Our drone's booms are carbon tubes, 35 mm outside and 32 mm inside. At six stations on each boom something grips the tube from outside, and the 1.5 mm wall would crack. Support it from within.

Distances are from the middle of a station. The hardest grip is a 12 mm wide ring at the middle, drawn shut by an M4 bolt at 1.5 N m, about 1.9 kN. The widest clamping is by a pair of 8 mm wide clamps, centred 20 mm to either side. At two stations the boom sits in a glued socket instead, which doesn't squeeze it and reaches from 51 mm inboard to 20 mm outboard. The boom has two 2 mm holes at the middle, opposite each other. Dowels from outside end within the carbon wall.

The part is brought in from the boom's end, to stations up to 372 mm deep, and must stop at the right place although nobody can see it. Motor cables and a plug pass through it afterwards: keep at least 25 mm clear. Expect condensation and salt air. We need 240 a year.

A plain ring inside the tube does the work, if it touches the carbon all round. I bond it, because a press fit would have to be forced 372 mm deep into the boom.

The outside is 31.8 mm, which leaves 0.1 mm for epoxy. The length is 50 mm: the two outer clamps span 48 mm and the glued socket doesn't squeeze, so one size serves every station. A 29 mm bore leaves a 1.4 mm wall and more than the clear passage asked for.

The boom's 2 mm holes solve the blind placing. A groove 2 mm wide and 0.4 mm deep runs round the sleeve's middle. The sleeve is pushed in dry until a peg in one hole drops into the groove. Epoxy then goes in there, runs round, and shows at the opposite hole when the groove is full. The 0.1 mm gap to either side, where the outer clamps press, is not yet full by then. So I stop the opposite hole, and the dowels' holes with waxed pegs, and press in more until an inspection camera in the boom shows epoxy all round both ends of the sleeve, as it comes out first on the side where it goes in: groove and gap take about 0.6 ml.

I turn it from 6061 tube with only a light skim outside, and chamfer both ends by 0.5 mm on the outside. The bore's edges I break by 0.3 mm, because the motor cables would chafe on sharp ones. Clear anodising and the epoxy keep the aluminium off the carbon, which would corrode it in salt air.

The part in OpenSCAD (millimetres):

```openscad
// Boom sleeve. Its axis is z, with one end at z = 0 and the middle of the station at z = 25.
// Pushed in dry until a peg in the boom's glue hole drops into its groove. Epoxy then goes in there, until it shows at the hole opposite and, with that one stopped, all round both ends.

$fn = 96;

LEAD_IN = 0.5;
EDGE_BREAK = 0.3;  // at the bore's ends, where the motor cables pass
BOOM_D = 35;
SLEEVE_D = 31.8;
SLEEVE_BORE = 29;
SLEEVE_LEN = 50;
GLUE_GROOVE = 2;
GLUE_GROOVE_DEPTH = 0.4;

module wall_profile() {
    outer = SLEEVE_D / 2;
    inner = SLEEVE_BORE / 2;
    polygon([
        [inner + EDGE_BREAK, 0],
        [outer - LEAD_IN, 0],
        [outer, LEAD_IN],
        [outer, SLEEVE_LEN - LEAD_IN],
        [outer - LEAD_IN, SLEEVE_LEN],
        [inner + EDGE_BREAK, SLEEVE_LEN],
        [inner, SLEEVE_LEN - EDGE_BREAK],
        [inner, EDGE_BREAK]
    ]);
}

module groove_profile() {
    floor_r = SLEEVE_D / 2 - GLUE_GROOVE_DEPTH;
    translate([floor_r, (SLEEVE_LEN - GLUE_GROOVE) / 2])
        square([BOOM_D / 2 - floor_r, GLUE_GROOVE]);
}

module sleeve() {
    rotate_extrude()
        difference() {
            wall_profile();
            groove_profile();
        }
}

sleeve();
```
